A polarizing prism spins at 300 rpm on the end of a hollow shaft, and its holder must be trued until the prism stands straight on the axis; this part joins holder and shaft, 30 a year. Zero is the shaft's end, forward is positive: the shaft is Ø13.97 with an Ø8 bore for the light and a flat 0.5 mm deep on its last 7 mm, and a fixed housing ends at −7.5 mm, with a fixed Ø42 bore around the first few millimetres after it. The holder's plate, Ø36 and 3 mm thick, has its back at +6 mm, a Ø17.95 spigot that reaches back to +2 mm, and three holes for M2.5 × 12 screws at 14 mm radius. Small springs of Ø4.4 push it off, and the motor gives up to 0.2 N m.

Truing by three screws against three springs needs a gap, so the flange's front face stops at +4 mm, 2 mm short of the holder's plate. Its Ø18 recess takes only the last 2 mm of the spigot, which centres the holder yet lets it tilt. Each spring stands in a Ø5 seat 3 mm deep, and the M2.5 thread runs on through the seat's floor, where the 12 mm screw has 4 mm of grip.

At the back a Ø14 bore, 7 mm deep, takes the shaft up to a 1 mm web, which gives the shaft's end a stop and has an Ø8 hole for the light. One M3 set screw on the flat drives it: 0.2 N m at 6.5 mm is about 31 N.

The outside is Ø36, as the holder, and leaves 3 mm all round in the fixed bore. It is turned from both sides in 6061-T6, and black anodised because it stands beside the beam.

The part in build123d (millimetres):

```python
"""Shaft flange. z = 0 is its back, 7 mm behind the shaft's end; +z is forward."""

import math
from build123d import *

EDGE = 0.4
SHAFT_END_D = 14
SHAFT_BORE = 8
SHAFT_L = 61
HEAD_Z, HEAD_D, HEAD_L, HEAD_RECESS, TRUING_R, TRUING_SCREWS = 54, 36, 11, 3, 14, (60, 180, 300)
HOLDER_D = 18
TRUING_SEAT = 5
UP, DOWN = (Align.CENTER, Align.CENTER, Align.MIN), (Align.CENTER, Align.CENTER, Align.MAX)
TOP = Rot(0, 0, 0)
RIGHT = Rot(0, 90, 0)


def level(points, z, way=TOP):
    """Places at the points (x, y) on the level z."""
    return [Pos(x, y, z) * way for x, y in points]


def circle(radius, angles):
    return [(radius * math.cos(math.radians(a)), radius * math.sin(math.radians(a))) for a in angles]


def radial(radius, angles, z):
    """Places round the z axis that look outward."""
    return [Rot(0, 0, a) * Pos(radius, 0, z) * RIGHT for a in angles]


def outline(*points):
    """Half section of a turned piece through the points (diameter, z)."""
    with BuildSketch(Plane.XZ) as section:
        with BuildLine():
            Polyline(*[(d / 2, z) for d, z in points], close=True)
        make_face()
    return section.sketch


def steps(start, *stages, bore=0):
    """Half section of a stepped round that begins at z = start; a stage is (diameter, z of its end)."""
    points = [(bore, start)]
    for d, end in stages:
        points += [(d, points[-1][1]), (d, end)]
    return outline(*points, (bore, points[-1][1]))


def bore(d, depth):
    Cylinder(d / 2, depth, align=DOWN, mode=Mode.SUBTRACT)


with BuildPart() as flange:
    Cylinder(HEAD_D / 2, HEAD_L, align=UP)
    chamfer(flange.edges().filter_by(GeomType.CIRCLE), EDGE)
    revolve(steps(0, (SHAFT_END_D, SHAFT_L - HEAD_Z), (SHAFT_BORE, HEAD_L - HEAD_RECESS), (HOLDER_D, HEAD_L)), mode=Mode.SUBTRACT)
    with Locations(level(circle(TRUING_R, TRUING_SCREWS), HEAD_L)):
        bore(TRUING_SEAT, HEAD_RECESS)
        bore(2.5, HEAD_L)
    with Locations(radial(HEAD_D / 2, [0], (SHAFT_L - HEAD_Z) / 2)):
        bore(3, HEAD_D / 2)

result = flange.part
```
